Inside each crank of a walking robot, this gear turns with the drive shaft and rolls the crank round a second gear that can't turn.

- Mating gear: 20 teeth, module 1, 20° pressure angle, 17 mm from the shaft's axis.
- Shaft: 3.99 mm with a flat 1.485 mm from the axis, pushed through by hand.
- Two crank plates enclose the gear and must run on it as their bearing. Their bores finish at 7.98 mm and are 2.5 mm deep, each in a raised rim of 10 mm outside diameter. The rims face each other 3.6 mm apart.
- The plates slip round it at 26 rpm, with a drop of oil from the owner.
- Torque on the shaft: 0.26 N m at stall, and up to 0.84 N m when someone pushes the robot backward.
- The buyer must be able to set both gears in time by eye.

The shop needs 6,000 a year and has lathes, a broach and a hobbing machine.

A 17 mm centre distance at module 1 means 34 teeth in all, so this gear has 14. It is turned from 6061-T6 bar, broached, hobbed and anodised for a hard running surface.

The toothed part is 3.5 mm wide, 0.05 mm short of each rim. At worst the teeth carry 840/7 = 120 N, and 120/(3.5 x 0.28) gives 122 MPa, about half the yield.

A hub 2.4 mm long on each side is the plate's bearing. It is turned to 7.90 mm and grows to 7.92 under the coating, for 0.06 mm of running play. The D-bore is cut to 4.04 mm and finishes at 4.02, with a conical mouth at both ends to find the shaft.

One tooth stands over the flat, so every gear is alike in phase. Two small dots on one face, each under a tooth gap, mark the timing. Once built they lie under the plate's rim and hold a little oil.

The part in FreeCAD (millimetres):

```python
"""Sun gear."""

import math

import FreeCAD as App
import Part
from FreeCAD import Vector

MODULE = 1
PRESSURE_ANGLE = 20
BACKLASH = 0.08  # off each gear's teeth
SUN_TEETH = 14
CRANK_GEAR_FACE, HUB_BORE, HUB_L = 3.5, 8, 2.4  # on one foot the anodised hubs bear 0.55 MPa at 11 mm/s, oiled
DOT_D = 1
DOT_DEPTH = 0.3
CRANK_DOT_R = 4.85
RUN = 0.06  # on diameter, off the shaft of a running fit
SLIP = 0.03  # on diameter, off the shaft of a fit that is pushed together by hand
COAT = 0.01  # 20 micron anodising grows each face by this; sizes are before it
HUB_D = HUB_BORE - RUN - 4 * COAT  # 7.92 in 7.98 when both are anodised
LEAD_IN = 0.3
SHAFT_D, SHAFT_FLAT = 4, 1.5  # the flat is measured from the axis
JOURNAL_D = SHAFT_D - 0.01  # g6, as ground rod is sold
GEAR_BORE = (JOURNAL_D + SLIP + 2 * COAT, SHAFT_FLAT + COAT)  # the shaft has the bearings' size, so here the bore takes the play


def d_section(d, flat):
    """A round with one flat toward +X."""
    y = math.sqrt((d / 2) ** 2 - flat ** 2)
    top, bottom = Vector(flat, y, 0), Vector(flat, -y, 0)
    arc = Part.Arc(top, Vector(-d / 2, 0, 0), bottom).toShape()
    return Part.Face(Part.Wire([arc, Part.LineSegment(bottom, top).toShape()]))


def gear_section(teeth, shift=0):
    """Involute teeth, the first on +X."""
    alpha, pitch_r = math.radians(PRESSURE_ANGLE), MODULE * teeth / 2
    base_r, root_r, tip_r = pitch_r * math.cos(alpha), pitch_r + MODULE * (shift - 1.25), pitch_r + MODULE * (shift + 1)
    thickness = MODULE * (math.pi / 2 + 2 * shift * math.tan(alpha)) - BACKLASH

    def half_angle(r):
        roll = math.acos(min(base_r / r, 1))
        return thickness / (2 * pitch_r) + math.tan(alpha) - alpha - math.tan(roll) + roll

    def polar(r, angle):
        return Vector(r * math.cos(angle), r * math.sin(angle), 0)

    radii = [root_r + (tip_r - root_r) * k / 6 for k in range(7)]
    flank = [polar(r, half_angle(r)) for r in radii]
    other = [Vector(p.x, -p.y, 0) for p in flank]
    flank_curve, other_curve = Part.BSplineCurve(), Part.BSplineCurve()
    flank_curve.interpolate(flank)
    other_curve.interpolate(other)
    step = 2 * math.pi / teeth
    tooth = [
        other_curve.toShape(),
        Part.Arc(other[-1], Vector(tip_r, 0, 0), flank[-1]).toShape(),
        flank_curve.toShape(),
        # the root, up to the next tooth
        Part.Arc(flank[0], polar(root_r, step / 2), polar(root_r, step - half_angle(root_r))).toShape(),
    ]
    edges = [e.rotated(Vector(0, 0, 0), Vector(0, 0, 1), 360 * i / teeth) for i in range(teeth) for e in tooth]
    return Part.Face(Part.Wire(edges))


def hubbed_gear(teeth, face, hub_d, hub_l):
    """A spur gear with a hub on each side and a D-bore, a tooth over the flat."""
    end = face / 2 + hub_l
    hub = Part.makeCylinder(hub_d / 2, 2 * end, Vector(0, 0, -end))
    hub = hub.makeChamfer(LEAD_IN, [e for e in hub.Edges if isinstance(e.Curve, Part.Circle)])
    section = gear_section(teeth)
    gear = hub.fuse([section.extrude(Vector(0, 0, side * face / 2)) for side in (1, -1)]).removeSplitter()
    gear = gear.cut(d_section(*GEAR_BORE).translated(Vector(0, 0, -end)).extrude(Vector(0, 0, 2 * end)))
    for side in (1, -1):
        gear = gear.cut(Part.makeCone(SHAFT_D / 2 + LEAD_IN, SHAFT_FLAT, SHAFT_D / 2 + LEAD_IN - SHAFT_FLAT,
                                      Vector(0, 0, side * end), Vector(0, 0, -side)))
    return gear


SUN_DOTS = [Vector(0, side * CRANK_DOT_R, CRANK_GEAR_FACE / 2) for side in (-1, 1)]

sun = hubbed_gear(SUN_TEETH, CRANK_GEAR_FACE, HUB_D, HUB_L)
for dot in SUN_DOTS:
    sun = sun.cut(Part.makeCylinder(DOT_D / 2, DOT_DEPTH, dot, Vector(0, 0, -1)))

result = sun
Part.show(result)
```
